Two of these bearings carry the hinge of a prosthetic ankle. Each goes into a 12 mm bore, chamfered 0.6 mm at 45° on the inner face, through an aluminium cheek 8.5 mm thick and runs on a hardened 9.97 mm pin; the cheek's inner face stands 1.1 mm from the carrier's nose, which must be guided sideways. The wearer swings the hinge through 26° by hand now and then, but while it is locked every step loads the bearing, with 5.1 kN at the rated moment and 7.2 kN when the lock yields in a stumble. Water gets in and nobody will grease it, and the yearly need is 3,000.

High load, little movement and no care suit phosphor bronze. Seat, flange and bore are turned in one chucking, so they run true to each other.

The seat is 12.04 mm, a 0.04 mm press fit in the cheek. Pressing closes the bore by about 0.025 mm, so I turn it to 10.04 mm and the pin keeps 0.045 mm of play.

The bush uses the whole 8.5 mm of the cheek and adds a flange, 16 mm across and 1 mm thick. The flange is the thrust washer: it fills the 1.1 mm gap to the nose but for 0.1 mm. It also lengthens the bore, which bears on 8.9 mm between its chamfers. At 5.1 kN that is 57 MPa, and 81 MPa in a stumble.

A small lead on the seat starts it straight in the press.

The part in FreeCAD (millimetres):

```python
"""Pivot bush."""

import math

import FreeCAD as App
import Part
from FreeCAD import Vector

BODY_W = 42
FORK_W = 25
BUSH_LEAD = 0.6
ROOT_R = 0.5
BUSH_D, BUSH_GRIP, BUSH_FLANGE_D, BUSH_FLANGE_T = 12, 0.04, 16, 1  # 57 MPa on the bronze at the rated moment
BUSH_BORE = 10.04  # pressing closes it by 0.025, which leaves the pin 0.045 of play
PIN_LEAD = 0.3


def bush_profile():
    """From the cheek's inner face outward."""
    bore, seat, flange, end, c = BUSH_BORE / 2, (BUSH_D + BUSH_GRIP) / 2, BUSH_FLANGE_D / 2, (BODY_W - FORK_W) / 2, PIN_LEAD
    points = [Vector(x, 0, z) for x, z in [
        (seat + ROOT_R, 0), (flange, 0), (flange, -BUSH_FLANGE_T), (bore + c, -BUSH_FLANGE_T),
        (bore, c - BUSH_FLANGE_T), (bore, end - c), (bore + c, end), (seat - c / 2, end),
        (seat, end - BUSH_LEAD), (seat, ROOT_R)]]
    k = ROOT_R * (1 - math.sqrt(0.5))
    root = Part.Arc(points[-1], Vector(seat + k, 0, k), points[0]).toShape()
    return Part.Face(Part.Wire(Part.makePolygon(points).Edges + [root]))


bush = bush_profile().revolve(Vector(0, 0, 0), Vector(0, 0, 1), 360)

result = bush
Part.show(result)
```
